The front bearing, both impellers and their sleeves are held on our blower's shaft by a single M10 screw in its end. We need the washer that passes the screw's pull to the bearing.

Count from the front face of the bearing's inner ring, which is 30 mm inside and 40 mm outside. The shaft ends 1 mm behind that face, so nothing supports the washer's middle. The washer must not touch the bearing's seal or outer ring, which stand still.

In front of it come a serrated lock washer, 16 mm across and 1 mm thick, and a screw head 6.4 mm high. A fixed cap closes over them, 53 mm wide inside, with its roof 19.7 mm from the bearing's face. Everything but the cap turns at 2,900 rpm.

Order quantity is 3,000 a year.

This washer works as a bridge. The screw presses within a radius of 8 mm, and the bearing ring only begins at 15 mm, so the load crosses 7 mm of unsupported steel. A thin standard washer would dish into the hollow and lose the clamping force. I make it 8 mm thick, in C45.

The outside is 38 mm. That covers 4 mm of the inner ring's width and stops 1 mm inside its edge, clear of the parts that stand still. The 10.5 mm hole passes the M10 screw.

With lock washer and head, the stack is 8 + 1 + 6.4 = 15.4 mm high, and 4.3 mm remains under the cap.

It is turned from 38 mm bright bar, whose outside needs no cutting, then tumbled and zinc plated.

CAD program (CadQuery, mm):

```python
"""End washer."""

import cadquery as cq

END_WASHER = (10.5, 38, 8)


def ring(bore, outside, length):
    return cq.Workplane("XY").circle(outside / 2).circle(bore / 2).extrude(length)


result = ring(*END_WASHER)
```
